This plate hides the hole in the tiles behind a wall faucet. Positions are from its centre, depths from the tiles.

- Cover a 146 x 46 mm opening; stay within 185 x 75 mm.
- Spout side, 50 mm left and 4 mm down: a 31.85 mm disc with a 29 x 1.5 O-ring (groove floor 29.6 mm, at depth 6.9). It has horizontal flats 26 mm apart at depths 2 to 4.6, which must stop the spout from turning more than 3 degrees.
- The spout's foot presses on the front face at depth 9.5 and hides a circle of 35 mm round the disc's axis.
- Lever side, 50 mm right: a sliding sleeve, 43.5 to 44.15 mm across, sealed by a 43 x 3 O-ring.
- A rubber gasket runs round the back, 164.3 x 63.3 mm outside. Its bead is 2.9 mm wide. It is 8.7 mm high and must stand 1 mm beyond the plate. At the middle of its bottom side it has a 4 mm gap.
- Splashes that get in must drain.
- No visible fixings; bright chrome; 30,000 a year.

The spout presses the plate home, so it needs no fixings of its own. That leaves a thin dry shell, and at 30,000 a year zinc die casting suits it: 168 x 67 mm, 1.8 mm walls and 2 degrees of draft, then polished and chromed.

The gasket's height puts the channel floor 7.7 mm from the tiles. A 4 mm rib forms the channel's inner side, 2.4 to 2.7 mm from the rim, so the 2.9 mm bead is gripped.

The spout opening is 32 mm, which squeezes the disc's O-ring by 20%. Behind it the casting carries two flats 26.3 mm apart. The disc can turn only 0.15 / 9.2, or 0.9 degrees, before they meet.

The sleeve opening is 44.8 mm. Its O-ring groove is 48.6 mm across, sized for the sleeve's mean diameter, and is milled because it is an undercut. The two round openings have no draft, so they are cast undersize and bored. Collars stiffen both openings. A 4 x 1.5 mm slot in the bottom rim, in line with the gasket's gap, is the drain.

The part in FreeCAD (millimetres):

```python
"""Wall plate."""

import math
import FreeCAD as App
import Part
from FreeCAD import Vector

CENTRES = 100
SPOUT_DROP = 4  # disc's axis under the plate's centre line
SEAL_RAMP = 30
PLATE_RING = (43, 3)
GROOVE_DEPTH, GROOVE_WIDTH = 0.8, 1.4  # times the cord
PLATE_W, PLATE_H, PLATE_T = 168, 67, 9.5
PLATE_R, PLATE_EDGE, PLATE_DRAFT = 6, 0.8, 2
SLEEVE_HOLE = 44.8
DISC_HOLE, HOLE_LEAD, PLATE_WALL, PLATE_ROOT_R = 32, 0.5, 1.8, 0.4
KEY_AF, KEY_PLAY, KEY_TOP, KEYHOLE_TOP = 26, 0.3, 4.3, 4.6  # two flats behind the disc's seat keep the spout level with the plate
RIB_INSET, RIB_T, RIB_H = 4.5, 1.4, 4
COLLAR_WALL, COLLAR_Z, PLATE_RING_Z = 1.8, 1.4, 4.8
DRAIN_W, DRAIN_H = 4, 1.5  # through the rim, at the gasket's gap
POST_PIVOT = 30
NUT_BEAD_Z = -11
SLEEVE_D, SLEEVE_DRAFT = 43.5, 0.5
DOME_Z = POST_PIVOT - 4  # front end of the sleeve's taper; NUT_BEAD_Z is its back end
SLEEVE_L = DOME_Z - NUT_BEAD_Z


def tan(degrees):
    return math.tan(math.radians(degrees))


PLATE_GROOVE_D = SLEEVE_D + SLEEVE_L * tan(SLEEVE_DRAFT) + 2 * GROOVE_DEPTH * PLATE_RING[1]  # for the sleeve's mean diameter
PLATE_FLOOR = PLATE_T - PLATE_WALL
DISC_AT, SLEEVE_AT = (-CENTRES / 2, -SPOUT_DROP), (CENTRES / 2, 0)


def arc_wire(arcs, inset, z):
    """A closed wire of (x, y, radius, start, end) arcs, moved in by inset and joined by lines."""
    curves = [
        Part.makeCircle(r - inset, Vector(x, y, z), Vector(0, 0, 1), start, end)
        for x, y, r, start, end in arcs
    ]
    edges = []
    for curve, following in zip(curves, curves[1:] + curves[:1]):
        edges.append(curve)
        a = curve.valueAt(curve.LastParameter)
        b = following.valueAt(following.FirstParameter)
        if a.distanceToPoint(b) > 1e-5:
            edges.append(Part.makeLine(a, b))
    return Part.Wire(edges)


def drafted(arcs, z, height, draft):
    """A solid from the outline at z, narrowing by the draft over its height."""
    inset = abs(height) * tan(draft)
    return Part.makeLoft([arc_wire(arcs, 0, z), arc_wire(arcs, inset, z + height)], True, True)


def plate_outline(inset):
    r = max(PLATE_R - inset, 1)
    x, y = PLATE_W / 2 - inset - r, PLATE_H / 2 - inset - r
    return [(x, y, r, 0, 90), (-x, y, r, 90, 180), (-x, -y, r, 180, 270), (x, -y, r, 270, 360)]


def keyhole():
    """The opening for the disc's two flats, from the plate's back to just inside the disc's seat."""
    r, y = (DISC_HOLE + KEY_PLAY) / 2, (KEY_AF + KEY_PLAY) / 2
    # centres of the corner fillets
    fy = y - PLATE_ROOT_R
    fx = math.sqrt((r - PLATE_ROOT_R) ** 2 - fy**2)
    a = math.degrees(math.atan2(fy, fx))
    cx, cy = DISC_AT
    outline = [
        (cx, cy, r, -a, a),
        (cx + fx, cy + fy, PLATE_ROOT_R, a, 90),
        (cx - fx, cy + fy, PLATE_ROOT_R, 90, 180 - a),
        (cx, cy, r, 180 - a, 180 + a),
        (cx - fx, cy - fy, PLATE_ROOT_R, 180 + a, 270),
        (cx + fx, cy - fy, PLATE_ROOT_R, 270, 360 - a),
    ]
    return drafted(outline, KEYHOLE_TOP, -KEYHOLE_TOP, -PLATE_DRAFT)


plate = drafted(plate_outline(0), 0, PLATE_T, PLATE_DRAFT)
plate = plate.makeFillet(PLATE_EDGE, [e for e in plate.Edges if abs(e.CenterOfMass.z - PLATE_T) < 0.01])
plate = plate.cut(drafted(plate_outline(PLATE_WALL), 0, PLATE_FLOOR, PLATE_DRAFT))

# the rib that forms the gasket's channel
rib = drafted(plate_outline(RIB_INSET), PLATE_FLOOR, -RIB_H, PLATE_DRAFT)
rib = rib.cut(drafted(plate_outline(RIB_INSET + RIB_T), PLATE_FLOOR, -RIB_H, -PLATE_DRAFT))
plate = plate.fuse(rib)

for centre, hole, widest, bottom in [(DISC_AT, DISC_HOLE, DISC_HOLE + KEY_PLAY, KEY_TOP), (SLEEVE_AT, SLEEVE_HOLE, PLATE_GROOVE_D, 0)]:
    root, height = widest / 2 + COLLAR_WALL, PLATE_FLOOR - COLLAR_Z
    collar = Part.makeCone(root - height * tan(PLATE_DRAFT), root, height, Vector(*centre, COLLAR_Z))
    lead_h = HOLE_LEAD / tan(SEAL_RAMP)
    lead_z = PLATE_T - lead_h
    opening = Part.makeCylinder(hole / 2, lead_z - bottom, Vector(*centre, bottom))
    lead = Part.makeCone(hole / 2, hole / 2 + HOLE_LEAD, lead_h, Vector(*centre, lead_z))
    plate = plate.fuse(collar).cut(opening).cut(lead)

plate = plate.makeFillet(PLATE_ROOT_R, [e for e in plate.Edges if abs(e.CenterOfMass.z - PLATE_FLOOR) < 0.01])
plate = plate.cut(keyhole())
groove_w = GROOVE_WIDTH * PLATE_RING[1]
plate = plate.cut(
    Part.makeCylinder(PLATE_GROOVE_D / 2, groove_w, Vector(*SLEEVE_AT, PLATE_RING_Z - groove_w / 2))
)
plate = plate.cut(  # the drain
    Part.makeBox(
        DRAIN_W, 3 * PLATE_WALL, DRAIN_H, Vector(-DRAIN_W / 2, -PLATE_H / 2 - 1.5 * PLATE_WALL, 0)
    )
)

result = plate
Part.show(result)
```
